A robot arm's slim link is a milled box, open on one side, with a steel band running inside. The part wanted closes that side and makes the box stiff in twist.
- Datum: the link's first pivot; the second is 300 mm along x.
- The box's outline is two 68 mm round ends joined by straight sides. Its walls' middles lie 59 mm apart, and it is 29 mm high between mid-planes.
- The box has M3 clearance holes at x = 0, 60, 120, 180, 240 and 300, y = ±29.7, open to a screwdriver from the far side only. The screws end 3 mm past the box's rim.
- At each pivot a 48 mm pulley turns through the part.
- The next link passes 4 mm from the rim.
- Twist: 15 N m.
- 160 a year, wiped with disinfectant.

With 4 mm to the next link there is no room for a screwdriver or for nuts on this side. So the part carries the threads itself: a 3 mm plate of 6061-T6 with twelve M3 threads right through, six turns each. The screw tips end flush, and 1 mm of air remains.

Twist sets how well it must be held. In a closed box 15 N m gives a shear flow of 15,000 / (2 x 59 x 29) = 4.4 N/mm, or about 260 N for each 60 mm between screws. Left open, the box would lose most of its stiffness in twist, so the screws run along the whole length of both walls.

The outline follows the box. A 50 mm hole at each pivot clears the pulley by 1 mm all round. A flat part like this is laser-cut, then drilled and tapped, and its edges are broken before painting.

CAD program (build123d, mm):

```python
"""Upper lid."""

import math
from collections import namedtuple
from build123d import *

def both(half):
    return (-half, half)


UPPER_LINK = 300
LID = 3
UPPER_END = 68
LID_EDGE = 4.3  # the lids' screws stand this far inside the outline all along the walls, and close each link to a box
UPPER_SCREWS = [(x, y) for x in range(0, UPPER_LINK + 1, 60) for y in both(UPPER_END / 2 - LID_EDGE)]
SMALL_PULLEY = 48
PITCH = {2: 0.4, 2.5: 0.45, 3: 0.5, 4: 0.7, 5: 0.8, 6: 1, 8: 1.25, 10: 1.5, 12: 1.75}
CUT, UP, DOWN = Mode.SUBTRACT, (0, 0, 1), (0, 0, -1)
Drilled = namedtuple("Drilled", "at way d depth through tap pitch thread sink", defaults=(True, 0, 0, 0, 0))


def tapped(at, way, m, thread, through=False, pitch=None):
    pitch = pitch or PITCH[m]
    return Drilled(Vector(at), Vector(way), round(m - pitch, 2), thread if through else thread + 3 * pitch, through, m, pitch, thread)


def revolved(profile):
    """The solid of a profile of (diameter, z) about Z."""
    return Solid.revolve(Face(Wire.make_polygon([(d / 2, 0, z) for d, z in profile])), 360, Axis.Z)


def turn(profile, at=Location(), mode=Mode.ADD):
    add(at * revolved(profile), mode=mode)


def ring(outer, inner, z0, z1):
    return [(inner, z0), (outer, z0), (outer, z1), (inner, z1)]


def drill(holes):
    """Threads stand at their major diameter; a blind hole ends in the drill's point."""
    tools = []
    for h in holes:
        mouth = [(0, -0.5), (h.sink + 1, -0.5), (h.tap or h.d, (h.sink - (h.tap or h.d)) / 2)] if h.sink else [(0, -0.5), (h.tap or h.d, -0.5)]
        if h.through:
            rest = [(h.tap or h.d, h.depth + 0.5), (0, h.depth + 0.5)]
        else:
            rest = [(h.tap, h.thread), (h.d, h.thread)] * bool(h.tap) + [(h.d, h.depth), (0, h.depth + 0.3 * h.d)]
        tools.append(Location(Plane(h.at, z_dir=h.way)) * revolved(mouth + rest))
    add(tools, mode=CUT)


def tray_plan(long, ends):
    """Two round ends and the tangents between them."""
    a, b = ends[0] / 2, ends[1] / 2
    slope = (a - b) / long
    side = math.sqrt(1 - slope * slope)
    with BuildSketch(mode=Mode.PRIVATE) as plan:
        with BuildLine():
            ThreePointArc((a * slope, a * side), (-a, 0), (a * slope, -a * side))
            Line((a * slope, -a * side), (long + b * slope, -b * side))
            ThreePointArc((long + b * slope, -b * side), (long + b, 0), (long + b * slope, b * side))
            Line((long + b * slope, b * side), (a * slope, a * side))
        make_face()
    return plan.sketch


def upper_lid_holes():
    return [tapped((x, y, LID), DOWN, 3, LID, True) for x, y in UPPER_SCREWS]


with BuildPart() as lid:
    extrude(tray_plan(UPPER_LINK, (UPPER_END, UPPER_END)), LID, dir=UP)
    for x in (0, UPPER_LINK):
        turn(ring(SMALL_PULLEY + 2, 0, 0, LID), Pos(x, 0), CUT)
    drill(upper_lid_holes())

result = lid.part
```
